- Three of these tie the two long sides of a building's foundation grid together, at both ends and in the middle. Each side is two long beams, which meet end to end in the middle.
- Datum: the building's centre line, at ground level.
- The long beams are 300 mm high, with their tops at 1,200 mm. The edges of their flanges face each other at 2,115 mm to either side.
- Pile caps, with their tops at 900 mm, reach in to 1,940 mm from the centre line.
- Floor frames of the building's modules lie on top. Over the middle beam, two channels run along it, with their upright webs 59 to 64 mm to either side of its axis.
- Worst load, in the middle: half of two modules of 3.5 t, so 34 kN spread along the beam.
- At the building's ends, a stair landing and a floodlight mast join its outer side.
- Outdoors, -40 to +40 °C; 120 a year.

Caps at 900 mm and module frames at 1,200 mm leave exactly 300 mm, so this is an I-beam 300 mm high. It is stock mild steel, sawn square to 4,230 mm and welded in place.

- **Flange width.** The flanges are 150 mm wide and reach 75 mm from the axis, under both channel webs. A 120 mm flange would end at 60 mm and miss most of them.
- **Strength.** With a 7 mm web and 9 mm flanges, the section modulus is 468,000 mm³. The middle beam sees 34,300 x 4,230/8/468,000 = 39 MPa. The rolled section to order is H 300 x 150 x 6.5 x 9: its web is 0.5 mm thinner than drawn, and the stress stays at 39 MPa.
- **Ends.** They butt on the edges of the long beams' flanges, so no flange has to be notched. Each end also lies on a cap for 175 mm, so the weld to the long beam doesn't carry the load alone.

One length serves all three places. It is painted after welding.

CAD program (FreeCAD, mm):

```python
"""Grid cross beam. Its underside is drawn at z = 0, and lies 900 mm above the ground."""

import FreeCAD as App
import Part
from FreeCAD import Vector

WIDTH = 4500
HALF_W = WIDTH / 2
GRID_H = 300
GRID_W = 150
GRID_WEB = 7
GRID_FLANGE = 9
GRID_INSET = 60


def grid_section(x):
    """The section is drawn in (y, z)."""
    half = [(GRID_W / 2, 0), (GRID_W / 2, GRID_FLANGE), (GRID_WEB / 2, GRID_FLANGE),
            (GRID_WEB / 2, GRID_H - GRID_FLANGE), (GRID_W / 2, GRID_H - GRID_FLANGE), (GRID_W / 2, GRID_H)]
    points = half + [(-u, v) for u, v in reversed(half)]
    return Part.Face(Part.makePolygon([Vector(x, u, v) for u, v in points + points[:1]]))


half = HALF_W - GRID_INSET - GRID_W / 2
beam = grid_section(-half).extrude(Vector(2 * half, 0, 0))

result = beam
Part.show(result)
```
